- First length of a bottle conveyor's side wall, 10 a year.
- Datum: upstream end, at the height of the chain's top. x downstream, z up.
- It ends at x = 790 against the next length; an inner joint plate there has M8 threads at x = 772, z = −48 and −138.
- Return shaft, 25 mm, at x = 75, z = −66, in an outside flange bearing with two M12 bolts 99 mm apart.
- Cross spacers with M10 threads at x = 197 and 507, z = −39, −88 and −137, and at x = 545, z = −88 and −137; an end guard's bar at x = 13, z = −145.
- A leg's M10 bolts at x = 147 and 197, z = −137.
- The outer chain runs 18.7 mm inside the wall's outer face, and its slats turn round the shaft.
- At most 1.4 kN of chain pull at the bearing, if the chain jams. Sticky spills, wiped daily.

A thin wall with both edges folded inward is stiff, has no sharp edge outside where it is folded, and wipes clean. So I use 3 mm polished 304 sheet, laser-cut with all its holes and then folded.

The wall is 166 mm high, from z = −10 to −176, which takes in the end guard's bar and the leg's bolts. Its upper lip reaches 16 mm inward and stays 2.7 mm off the outer chain; the lower one is 18 mm. At the upstream end the slats come round the shaft through the upper lip's level. Over the first 75 mm, as far as the shaft's axis, I therefore cut 10 mm off the top, lip included; the bottom edge is cut in the same way. This leaves bare cut edges there, as at the upstream end itself, where a wiping hand meets them. They must be deburred and broken by 0.5 mm.

A 40 mm hole gives the 25 mm shaft room to settle in its self-aligning bearing, whose bolts get 13.5 mm holes. Spacers, leg and guard bar get 11 mm holes, the joint plate 9 mm ones. The 1.4 kN acts along the wall, where a 3 mm web is at its strongest.

The model, in build123d:

```python
"""Near infeed side. Origin: its upstream end, on the outer face, at middle height, 93 below the chain's top; y points inward."""

import math
from build123d import *

X, Y, Z = Vector(1, 0, 0), Vector(0, 1, 0), Vector(0, 0, 1)
BOTH = (-1, 1)
CLEAR = {3: 3.4, 4: 4.5, 5: 5.5, 6: 6.6, 8: 9, 10: 11, 12: 13.5, 20: 21}  # clearance holes
BRACKET_BOLT_X = (456, 539)
BRACKET_BOLT_Z = 25
TIE_SCREW = 10
TIE_LIP_X = (820, 1090, 1360)
TIE_LIP_IN = 12.5
CHAIN_TOP = 900
SIDE_TOP, SIDE_H, SIDE_T, SIDE_R, SIDE_LIPS = 890, 166, 3, 4, (18, 16)  # the upper lip stands 2.7 off the outer chain
LIP_RELIEF = 10  # the lips end at the wheels' axes, where the slats come round through their level
SIDE_Z = SIDE_TOP - SIDE_H / 2
SLAT_PITCH = 38.1
PIN_DROP = 7.2
SLATS = 160
SPROCKET_TEETH = 19
SPROCKET_FEED = SPROCKET_TEETH * SLAT_PITCH / 2  # chain a turn
LOOP_R = round(SLAT_PITCH / math.sin(2 * math.pi / SPROCKET_TEETH) / 2 + PIN_DROP)  # over the slats, on a pitch circle of 117.3
WHEEL_Z = CHAIN_TOP - LOOP_R
RETURN_X = -1260
WHEEL_X = (RETURN_X, RETURN_X + round((SLATS * SLAT_PITCH - SPROCKET_FEED) / 2))
SEAMS_X = (WHEEL_X[0] - 75, -545, 545, WHEEL_X[1] + 75)  # three lengths for a 1250 brake; this is the first
SPLICE_BOLTS = (36, 90)
STATION_X, STATION_Z, HALF_STATION_X = (-1138, -828, -328, 172, 672, 1082, 1490), (763, 812, 861), -790
WHEEL_HOLE = 40
GEARBOX_POSTS = (30, -82)
END_BAR_OUT = 62
END_BAR_Z = 755
END_BARS = [(x + s * END_BAR_OUT, END_BAR_Z) for x, s in zip(WHEEL_X, BOTH)]
LEG_STATIONS, LEG_BOLT_X = (STATION_X[0], STATION_X[4], STATION_X[6]), 25
LEGS_X = [x + math.copysign(LEG_BOLT_X, x) for x in LEG_STATIONS]
LEG_NUT_SPOTS = [(2 * leg - x, STATION_Z[0]) for leg, x in zip(LEGS_X, LEG_STATIONS)]
DIVIDER_HUNG = (1000, 1400)


def facing(point, way):
    """A place at point whose Z is way."""
    way = Vector(way)
    return Location(Plane(origin=point, x_dir=Y if abs(way.X) > 0.9 else X, z_dir=way))


def about(size, middle=0):
    return middle - size / 2, middle + size / 2


def cuboid(x, y, z, mode=Mode.ADD):
    """A block between two values on each axis."""
    with Locations((min(x), min(y), min(z))):
        Box(abs(x[1] - x[0]), abs(y[1] - y[0]), abs(z[1] - z[0]), align=Align.MIN, mode=mode)


def rounds(d, starts, way, length, mode=Mode.ADD):
    """A cylinder from each start."""
    with Locations(*[facing(p, way) for p in starts]):
        Cylinder(d / 2, length, align=(Align.CENTER, Align.CENTER, Align.MIN), mode=mode)


def holes(d, starts, way, depth):
    rounds(d, starts, way, depth, Mode.SUBTRACT)


def grid(wide, high):
    return [(a * wide / 2, b * high / 2) for a in BOTH for b in BOTH]


def folded_section(line, thickness, radius):
    """Sheet whose middle runs through these corners, bent at this inside radius."""
    with BuildSketch() as section:
        with BuildLine():
            FilletPolyline(*line, radius=radius + thickness / 2)
        trace(line_width=thickness)
    return section.sketch


SPACER_SPOTS = [(x, z) for x in (*STATION_X, HALF_STATION_X) for z in STATION_Z[:2]]
STRIP_SPACER_SPOTS = [(x, STATION_Z[2]) for x in STATION_X]
TIE_DOWN_SPOTS = [(sx * BRACKET_BOLT_X[0], SIDE_Z + s * BRACKET_BOLT_Z) for sx in BOTH for s in BOTH]
UPRIGHT_SPOTS = [(x, z) for x in DIVIDER_HUNG for z in STATION_Z[::2]]


def side_holes(sy):
    """(d, x, z) of all holes in the near (-1) or far (1) side."""
    found = [(CLEAR[10], x, z) for x, z in SPACER_SPOTS + STRIP_SPACER_SPOTS + LEG_NUT_SPOTS + END_BARS]
    found += [(CLEAR[8], seam + x, SIDE_Z + z) for seam in SEAMS_X[1:3] for x, z in grid(*SPLICE_BOLTS)]
    found += [(WHEEL_HOLE, x, WHEEL_Z) for x in WHEEL_X] + [(CLEAR[12], x + s * UCFL_E / 2, WHEEL_Z) for x in WHEEL_X for s in BOTH]
    found += [(CLEAR[8], x, z) for x, z in (TIE_DOWN_SPOTS if sy > 0 else UPRIGHT_SPOTS)]
    return found + [(CLEAR[10], WHEEL_X[1] + s * GEARBOX_POSTS[0], WHEEL_Z + GEARBOX_POSTS[1]) for s in BOTH if sy > 0]


UCFL_E = 99  # bolt spacing
k = 0
sy = -1

start, end = SEAMS_X[k:k + 2]
web, (lower, upper), edge = -sy * SIDE_T / 2, [-sy * lip for lip in SIDE_LIPS], (SIDE_H - SIDE_T) / 2
with BuildPart() as piece:
    extrude(Plane.YZ * folded_section([(upper, edge), (web, edge), (web, -edge), (lower, -edge)], SIDE_T, SIDE_R), amount=end - start, dir=X)
    for x, stop in zip(WHEEL_X, (SEAMS_X[0], SEAMS_X[-1])):
        for s in BOTH:
            cuboid((x - start, stop - start), about(2 * SIDE_LIPS[0]), (s * (SIDE_H / 2 - LIP_RELIEF), s * SIDE_H), Mode.SUBTRACT)
    for d, x, z in side_holes(sy):
        if start < x < end:
            holes(d, [(x - start, 0, z - SIDE_Z)], Y * -sy, SIDE_T)
    if sy > 0 and start < TIE_LIP_X[0] < end:
        holes(3, [(x + TIE_SCREW - start, -TIE_LIP_IN, -SIDE_H / 2) for x in TIE_LIP_X], Z, SIDE_T)

result = piece.part
```
